Under the lift-off solar roof of a small boat, three cross members carry three lengthwise ribs of 20 mm square aluminium tube, which sit on top at the centre and 340 mm to each side. Each member rests near its ends on frame brackets; at the first and last, hand-tightened M5 knob screws come up through these, 385 mm to each side of the centre, while the middle one only rests; trim strips to both sides leave 803 mm between them. In a storm the wind lifts one member with up to 180 N, half of it at the middle rib; rain and spray get everywhere, and 150 members are needed a year.

The ribs are 20 mm tube, so the same tube makes the simplest cross member: equal widths weld cleanly, and there is one section to stock. It is 20 × 20 × 1.5 mm in 6061-T6, sawn square.

The middle rib pulls with 90 N on a span of 770 mm: 90 × 770 / 4 = 17.3 N m, or 27 MPa. That is low even beside a weld. The outer ribs stand only 45 mm from the screws and add little.

A wall of 1.5 mm is too thin for an M5 thread that is used again and again. The underside therefore has a 7 mm hole at each screw for a blind rivet nut; the top wall stays whole. The middle member gets the same nuts, and rests on their flanges. At 796 mm long, the tube leaves 3.5 mm to the strip at each end, so it is not what scrapes first when the roof is lowered by hand: the solar panel on top is 800 mm wide and has only 1.5 mm to each side. The tube's ends stay open and let water out.

CAD program (FreeCAD, mm):

```python
"""Purlin."""

import FreeCAD as App
import Part
from FreeCAD import Vector

RIVET_NUT_D = 7
BAR, BAR_WALL = 20, 1.5  # square tube, the same as the ribs
PURLIN_L = 796
KNOB_X = 385


def square_tube(size, wall, length):
    """A length of tube along x, about its middle."""
    bore = size - 2 * wall
    outer = Part.makeBox(length, size, size, Vector(-length / 2, -size / 2, -size / 2))
    inner = Part.makeBox(length, bore, bore, Vector(-length / 2, -bore / 2, -bore / 2))
    return outer.cut(inner)


purlin = square_tube(BAR, BAR_WALL, PURLIN_L)
for x in (-KNOB_X, KNOB_X):
    hole = Part.makeCylinder(RIVET_NUT_D / 2, 2 * BAR_WALL, Vector(x, 0, -BAR / 2))
    purlin = purlin.cut(hole)

result = purlin
Part.show(result)
```
